- Closes one winding slot of a motor's stator, so that no wire can reach the rotor; 108,000 a year.
- Radii are from the motor axis. The slot's mouth is 2.6 mm wide out to 49.5 mm. It opens to 4.0 mm at 50.5 mm, and from there each flank leans out by 5°.
- A 0.3 mm insulating liner covers the flanks from 49.9 mm outwards. Liner and core are 216 and 210 mm long, with equal overhang at both ends.
- The rotor's surface passes at 47.9 mm.
- 81 wires press from behind, and slot room is scarce.
- The winding runs at about 130 °C, on a DC link of up to 750 V, and is impregnated with resin.
- It goes in endwise after the wires.

The strip must insulate, stay stiff at 130 °C and slide 216 mm along a narrow slot. Glass-filled PPS does this, and a constant section can be drawn as a profile and simply sawn to the liner's length.

The section is a channel. Its 0.8 mm web lies under the tooth tips. At 3.3 mm wide it cannot pass the 2.6 mm mouth.

Two legs, 0.5 mm thick, run along the liner to a radius of 54 mm. They overlap it by 4 mm, which lengthens the path from wire to core. A solid strip of that depth would fill the hollow between the legs, about 9 mm² that the wires can use.

There is 0.05 mm of play to the liner on each flank for pushing in; resin fills it later.

The model, in build123d:

```python
"""Slot wedge."""

import math
from build123d import *

CORE_DRAFT = 3
STACK_L = 210
SLOTS = 36
TOOTH_W = 4.8
SLOT_MOUTH = 2.6
SLOT_TIP_R = 49.5
SLOT_NECK_R = 50.5
LINER_T, LINER_OVER, LINER_TIP_R = 0.3, 3, 49.9  # the liner runs up under the tooth tips
WEDGE_TOP_R, WEDGE_LEG_R, WEDGE_LEG_T, WEDGE_PLAY = 50.7, 54, 0.5, 0.05  # the wedge lies inside the liner and laps it by 4
SLOT_PITCH = 360 / SLOTS


def lean(height, angle=CORE_DRAFT):
    return height * math.tan(math.radians(angle))


def rounded_outline(points):
    """A face from (x, y) or (x, y, corner radius)."""
    with BuildSketch() as outline:
        with BuildLine():
            FilletPolyline(*[p[:2] for p in points], radius=[p[2] if len(p) == 3 else 0 for p in points], close=True)
        make_face()
    return outline.sketch


def slot_half_width(radius):
    """The teeth have parallel flanks."""
    return lean(radius, SLOT_PITCH / 2) - TOOTH_W / 2 / math.cos(math.radians(SLOT_PITCH / 2))


def both_flanks(corners):
    return [(x, -y, *r) for x, y, *r in corners] + corners[::-1]


def slot_lining(inset):
    """One flank from under the tooth's tip to the slot's neck, less a lining of that thickness."""
    neck = slot_half_width(SLOT_NECK_R)
    tip = SLOT_MOUTH / 2 + (neck - SLOT_MOUTH / 2) * (LINER_TIP_R - SLOT_TIP_R) / (SLOT_NECK_R - SLOT_TIP_R)
    return [(LINER_TIP_R, tip - inset), (SLOT_NECK_R, neck - inset)]


def on_flank(radius, inset):
    return radius, slot_half_width(radius) - inset


def wedge_hollow():
    return [on_flank(r, LINER_T + WEDGE_PLAY + WEDGE_LEG_T) for r in (WEDGE_TOP_R, WEDGE_LEG_R)]


def wedge_corners():
    return both_flanks([*slot_lining(LINER_T + WEDGE_PLAY), on_flank(WEDGE_LEG_R, LINER_T + WEDGE_PLAY), *wedge_hollow()[::-1]])


with BuildPart() as wedge:
    with BuildSketch(Plane.XY.offset(-LINER_OVER)):
        add(rounded_outline(wedge_corners()))
    extrude(amount=STACK_L + 2 * LINER_OVER)

result = wedge.part
```
